A motor's ratings have to stay readable on its painted housing through years in a dusty, splashed robot arm. The label has a second job: it covers a pin hole.

Measured from the housing's front end and the centre line of its top side:
- The hole is 6 mm across, on the centre line at 64.5 mm. The pin in it ends 0.9 mm below the surface.
- Another label ends at 38.5 mm, and the flat ends at 107.5 mm. The flat is 81 mm wide.
- The text needs 30 x 42 mm, its long side along the shaft.
- The surface may reach 120 °C.
- 4,000 a year.

Self-adhesive polyester film does both jobs. It stands the heat and splashes better than paper, and unlike a riveted metal plate it needs no more holes in a wall that has to stay tight. It is cut on a steel-rule die.

The size is 36 x 49 mm, which leaves a margin of at least 3 mm round the text and fits between the other label and the end of the flat. Laid over the hole, it has well over 10 mm of adhesive on every side. At 0.2 mm thick it bridges the 6 mm hole without showing much of a dent. The corners are rounded to 1.5 mm, because sharp ones lift first when the housing is wiped.

The model, in build123d:

```python
"""Data label.

The origin is the label's centre, on its adhesive side. On the housing it lies 64.5 mm from the front end
and 2 mm beside the centre line; +Y points to the front end, +Z away from the housing.
"""

import math
from build123d import *

def shrunk(corners, inset):
    """The corners of an outline whose sides have moved inward."""
    moved = []
    for a, b, c in zip(corners[-1:] + corners[:-1], corners, corners[1:] + corners[:1]):
        u, v = (Vector(b[:2]) - Vector(a[:2])).normalized(), (Vector(c[:2]) - Vector(b[:2])).normalized()
        p = Vector(b[:2]) + Vector(-u.Y - v.Y, u.X + v.X) * (inset / (1 + u.dot(v)))
        moved.append((p.X, p.Y, b[2] and b[2] - math.copysign(1, u.cross(v).Z) * inset))
    return moved


def outline(corners, z=0, inset=0):
    corners = shrunk(corners, inset)
    with BuildSketch(Plane.XY.offset(z)) as sketch:
        with BuildLine():
            FilletPolyline([c[:2] for c in corners], radius=[c[2] for c in corners], close=True)
        make_face()
    return sketch.sketch


FILM = 0.2
DATA_LABEL = (36, 49)


def label(size):
    return [(x * size[0] / 2, y * size[1] / 2, 1.5) for x, y in ((1, 1), (-1, 1), (-1, -1), (1, -1))]


size = DATA_LABEL

with BuildPart() as part:
    extrude(outline(label(size)), FILM)

result = part.part
```
